Needed: a side panel for the front right corner of a laboratory instrument, between the door and the right cover. Coordinates in mm are x to the right from the door's middle, y rearward from its face, z up from the bench.

The steel side frame has its outer face at x 180, with 3.4 mm holes at y 55 and 122, z 45, 155 and 265, for screws from inside. A folded lip lies on it to x 182, from y 19 to 41. On the lip a screw head stands out to x 184.7 at y 31, z 60.

Neighbouring panels are flush at x 189. The door ends at y 16 and the sill at y 19, the right cover starts at y 143, a foot ends at z 16 and the fascia begins at z 301. The door's top edge is at z 280, the right cover's at z 295.

Expect knocks and ethanol wipes, no steady load. Moulds may have no sliding cores. Quantity: 600 a year.

Only 9 mm lie between the side frame and the outer surface, and a lip and a screw head take part of that. The panel is therefore a flat tray of painted ABS, injection-moulded, with a 2.5 mm face and rim.

The rim ends at x 182.5, which is 0.5 mm clear of the lip. Six bosses reach 2.5 mm further, to the frame, so the panel rests on them alone and its rim need not follow the folded steel. The hollow is 4 mm deep and leaves 1.8 mm over the screw head. The bosses are cored to 2.4 mm for tapping screws from inside, so none show.

The outline is 117.5 mm long and 278.5 mm high. Its top edge is level with the door's, z 280, as far back as y 45. It then rises to the right cover's line, z 295, at y 58. The outside has 1 degree of draft, and face, rim and bosses all release in one direction, sideways.

The model, in build123d:

```python
"""Cheek."""

from math import radians, tan
from build123d import *

NX = (-1, 0, 0)
CUT = Mode.SUBTRACT
DOWN = (Align.CENTER, Align.CENTER, Align.MAX)
RIGHT = 189
FLOOR = 16
WAIST = 295
HOOD = 137                              # depth of the front mouldings
WALL = 2.5
DRAFT = 0.6
BOSS, PILOT = 6, 2.4                    # for 2.9 tapping screws
SHEET = 2
GAP_Z = 280
CHEEK_NOTCH = (45, 58)
FACE = 19
INSET = 7
CH_R = RIGHT - INSET
FIT = 0.5


def spots(points, way):
    """Places whose z axis points along way, as a screw's does toward its head."""
    return [Plane(point, z_dir=way).location for point in points]


CHEEK_BOSSES = spots([(CH_R - SHEET, y, z) for y in (55, 122) for z in (45, 155, 265)], NX)


def tapered(outline, plane, amount, angle, mode=Mode.ADD, blend=0):
    """Extrudes an outline from a plane, narrowing by a draft angle; blend rounds its far edges."""
    with BuildPart(mode=Mode.PRIVATE) as body:
        extrude(outline, amount, taper=angle)
        if blend:
            fillet(body.edges().group_by(Axis.Z)[-1], blend)
    add(plane * body.part, mode=mode)


def bosses(places, height):
    with Locations(*places):
        Cone(BOSS / 2 + height * tan(radians(DRAFT)), BOSS / 2, height, align=DOWN)
        Cone(PILOT / 2 - height * tan(radians(DRAFT)), PILOT / 2, height, align=DOWN, mode=CUT)


CHEEK_RIM = CH_R + FIT


def cheek_body(inset, depth, mode=Mode.ADD, blend=0):
    with BuildSketch() as outline:
        Polygon((FACE + FIT, FLOOR + FIT), (HOOD, FLOOR + FIT), (HOOD, WAIST), (CHEEK_NOTCH[1], WAIST), (CHEEK_NOTCH[0], GAP_Z), (FACE + FIT, GAP_Z), align=None)
        offset(amount=-inset, kind=Kind.INTERSECTION)
        fillet(outline.vertices(), 2)
    tapered(outline.sketch, Plane.YZ.offset(CHEEK_RIM), RIGHT - depth - CHEEK_RIM, 1, mode, blend)


with BuildPart() as cheek:
    cheek_body(0, 0)
    chamfer(cheek.faces().sort_by(Axis.X)[-1].edges(), 1.2)
    cheek_body(WALL, WALL, CUT, 1)
    bosses(CHEEK_BOSSES, INSET + SHEET - WALL)      # screwed to the side frame

result = cheek.part
```
